- Carries the bell and propeller of a 30,000 rpm outrunner motor. Bell and shaft must come out of the bearings together for repair.
- Heights are from the motor's mounting face.
- Bearings: bore 4 mm, at 2 to 6 and 8.2 to 12.2 mm; inner rings 5.6 mm across.
- Bell cap: 5.2 mm bore, underside at 13.7 mm, propeller seat at 17.5 mm. It must stay fast on the shaft.
- Propeller: 5.05 mm bore, hub 6.5 mm thick, held by an M5 lock nut 6 mm high.
- Below the lower bearing: a 4 x 1 mm O-ring, a 0.5 mm washer and an M2.5 x 5 screw take up the end play.
- Loads: 15 N of pull, 0.17 N m of torque, 0.43 N m of bending in fast rolls, and propeller strikes.
- Outdoors, in dust and damp grass. 1,200 a year.

Bending is worst at the upper bearing, where the shaft is 4 mm thick: 32 x 430 / (π x 4³) = 68 MPa. That is little for hardened steel, and the reserve is for strikes. But no wheel can grind a sharp corner there, under the collar's step, and a strike can start a crack in it. So the corner has a radius of 0.1 mm, small enough for the bearing's own rounded edge. It raises the stress about 2.6 times: 2.6 x 68 = 177 MPa, still little. Stainless 420 hardens and resists damp. I turn the shaft, harden it and grind it.

The journal is drawn at 3.99 mm and ground to 3.988 to 3.992 mm, so that bell and shaft come out. A 4 mm bore of the normal class may be as small as 3.992 mm, and a journal of 3.995 mm would then jam by 0.003 mm. In the widest bore, 4 mm, the play is 0.012 mm at most. A collar of 6.8 mm carries the cap. Below it a step of 5.3 mm, 0.4 mm high, touches only the bearing's inner ring and keeps the collar off the shield.

The cap's seat is 5.23 mm, a 0.03 mm press. It then tapers to the 5 mm end for the M5 thread. The top is at 30.5 mm, so it stands 0.5 mm out of the nut.

The M2.5 thread below is 5.5 mm deep, for 4.5 mm of screw. Its drill ends at 8.2 mm, so the shaft is solid through the upper bearing. A 2.5 mm bore runs 6 mm down from the top.

The model, in build123d:

```python
"""Motor shaft."""

from functools import cache
from build123d import *

BEARING_BORE = 4
JOURNAL_D = BEARING_BORE - 0.01  # ground to 3.988 to 3.992, to slide through every bearing
JOURNAL_R = 0.1  # at the step; no larger, for the bearing's rounded edge
TUBE_TOP = 12.2
CAP_FLOOR = 13.7
SEAT_Z = 17.5
CAP_BORE, CAP_PRESS = 5.2, 0.03
COLLAR_D = 6.8
SHAFT_STEP_D = 5.3
SHAFT_Z = 1.2
SHAFT_TOP = 30.5
PROP_SHAFT = 5  # standard M5 propeller shaft
TOP_BORE, TOP_BORE_H, SHAFT_SCREW, SHAFT_THREAD_H = 2.5, 6, 2.5, 5.5
UP = (Align.CENTER, Align.CENTER, Align.MIN)
DOWN = (Align.CENTER, Align.CENTER, Align.MAX)


def section(*points):
    """Half a section through the Z axis, from (radius, z)."""
    return Face(Wire.make_polygon([(r, 0, z) for r, z in points]))


@cache
def make_motor_shaft():
    journal, seat, end = JOURNAL_D / 2, (CAP_BORE + CAP_PRESS) / 2, PROP_SHAFT / 2
    with BuildPart() as shaft:
        revolve(section((0, SHAFT_Z), (journal - 0.2, SHAFT_Z), (journal, SHAFT_Z + 0.3), (journal, TUBE_TOP), (SHAFT_STEP_D / 2, TUBE_TOP),
                        (SHAFT_STEP_D / 2, TUBE_TOP + 0.4), (COLLAR_D / 2, TUBE_TOP + 0.4), (COLLAR_D / 2, CAP_FLOOR), (seat, CAP_FLOOR),
                        (seat, SEAT_Z - 0.8), (end, SEAT_Z - 0.4), (end, SHAFT_TOP - 0.5), (end - 0.5, SHAFT_TOP), (0, SHAFT_TOP)))
        fillet([edge for edge in shaft.edges().filter_by(GeomType.CIRCLE)
                if edge.radius < BEARING_BORE / 2 and abs(edge.center().Z - TUBE_TOP) < 0.01], JOURNAL_R)
        with Locations((0, 0, SHAFT_TOP)):
            Cylinder(TOP_BORE / 2, TOP_BORE_H, align=DOWN, mode=Mode.SUBTRACT)
        with Locations((0, 0, SHAFT_Z)):
            Cylinder(SHAFT_SCREW / 2, SHAFT_THREAD_H, align=UP, mode=Mode.SUBTRACT)  # M2.5
            Cylinder(2.05 / 2, SHAFT_THREAD_H + 1.5, align=UP, mode=Mode.SUBTRACT)
    return shaft.part


result = make_motor_shaft()
```
